A robot vacuum charges through two of these contacts in its underside, onto which the dock's sprung contacts press from below with 20 V and 1.2 A. Taking the chassis's underside as zero and measuring down, the surrounding cover's outer face lies at 5 and has an 18.6 mm square opening centred on the contact; the chassis has two 1.75 mm pilots 12.6 mm to the left and right of that centre, and a 4 mm hole for the lead 12.6 to one side and 7.5 across. The face must stand slightly proud of the cover, stay bright on damp floors and slide over sills, which it meets from the front or the rear, and the robot has two, so 1,000,000 are made a year.

A million small conductors a year call for strip work: pierced, sheared and formed in one pass. Brass C260 bends well and takes solder, and nickel keeps the face bright.

The shape is a hat. Two flanges lie on the chassis, two legs go down, and the face between them is 18 × 18 outside, which leaves 0.3 to the opening all round. The face ends 5.5 below the chassis, 0.5 proud of the cover. Bends of 0.5 inside radius round its left and right edges. Its front and rear edges meet a sill: sheared square, they would stand 0.5 proud, more than the strip's own 0.4, and could catch. So both are turned up into lips 2 high and 16 wide, with the same inside radius and within the 18. Their outside radius of 0.9 is more than the 0.5 that stands proud, so a sill meets a curve, and the lips end 1.5 inside the cover's outer face. The legs with their bends are cut back to 16 wide, which puts their sheared sides 1 behind the lips' fronts, so that no square corner leads.

At 0.4 thick and 18 wide, the strip carries 1.2/7.2 = 0.17 A/mm², and a leg cut back to 16 wide 1.2/6.4 = 0.19, so stiffness matters here and heating doesn't. Each flange has a 2.5 hole for a 2.2 screw. The flanges are as wide as the face, so one of them lies across the lead's hole and the wire can be soldered to its upper side.

CAD program (OpenSCAD, mm):

```openscad
// Charging pad. z points up from the flanges' undersides, so the chassis's underside lies at z = 0.4; x runs to the robot's left. FLOOR_Z and PAD_Z are heights above the ground.

$fn = 96;
eps = 0.01;

SIDES = [1, -1];
SMALL_HOLE = 2.5;
FLOOR_Z = 15;
PAD_W = 18;
PAD_T = 0.4;
PAD_R = 0.5;
PAD_Z = 9.5;
PAD_FLANGE = 6.5;
PAD_SCREW = 12.6;
PAD_LIP = 2;
PAD_LIP_W = 16;

turn = PAD_R + PAD_T / 2;
leg = FLOOR_Z - PAD_Z - PAD_T - 2 * turn;
face = PAD_W - 2 * (PAD_R + PAD_T);
pad_runs = [PAD_FLANGE, leg, face, leg, PAD_FLANGE];
pad_bends = [-90, 90, 90, -90];

lip = PAD_LIP - PAD_R - PAD_T;
lip_runs = [lip, face, lip];
lip_bends = [90, 90];

half = PAD_FLANGE + PAD_W / 2 + PAD_R;

function polar(r, angle, centre = [0, 0]) = centre + r * [cos(angle), sin(angle)];

function reversed(points) = [for (i = [len(points) - 1 : -1 : 0]) points[i]];

// The line that runs d to the left of a strip's middle, from the end of run i onward; m is the bends' middle radius.
function strip_side(runs, bends, m, d, at, way, i = 0) =
    let (end = polar(runs[i], way, at))
    i == len(bends)
        ? [polar(d, way + 90, end)]
        : let (
              bend = bends[i],
              hand = sign(bend) * 90,
              centre = polar(m, way + hand, end),
              steps = $fn / 4
          )
          concat(
              [for (k = [0 : steps])
                  polar(m - sign(bend) * d, way - hand + bend * k / steps, centre)],
              strip_side(runs, bends, m, d, polar(m, way - hand + bend, centre), way + bend, i + 1)
          );

// Side view of a strip whose underside starts at the given point and heads the given way: straight runs, and bends between them (left positive).
module folded(runs, bends, t, r, start, way = 0) {
    middle = polar(t / 2, way + 90, start);
    polygon(concat(
        [start],
        strip_side(runs, bends, r + t / 2, -t / 2, middle, way),
        reversed(strip_side(runs, bends, r + t / 2, t / 2, middle, way)),
        [polar(t, way + 90, start)]
    ));
}

// A side view (x, z) drawn to the given width, centred on y = 0.
module crosswise(width)
    rotate([90, 0, 0])
        linear_extrude(height = width, center = true)
            children();

difference() {
    crosswise(PAD_W)
        folded(pad_runs, pad_bends, PAD_T, PAD_R, [-half, 0]);

    // cuts the legs and their bends back, so that the lips lead
    for (way = SIDES)
        translate([0, way * (PAD_LIP_W / 2 + PAD_W) / 2, (PAD_T + eps + PAD_Z - FLOOR_Z) / 2])
            cube([PAD_W + 2 * PAD_R, PAD_W - PAD_LIP_W / 2, PAD_T + eps + FLOOR_Z - PAD_Z], center = true);

    for (way = SIDES)
        translate([way * PAD_SCREW, 0, -eps])
            cylinder(d = SMALL_HOLE, h = PAD_T + 2 * eps);
}

// the face again, with its front and rear edges turned up to slide over sills
rotate([0, 0, 90])
    crosswise(PAD_LIP_W)
        folded(lip_runs, lip_bends, PAD_T, PAD_R, [-PAD_W / 2, PAD_Z + PAD_T - FLOOR_Z + PAD_LIP], -90);
```
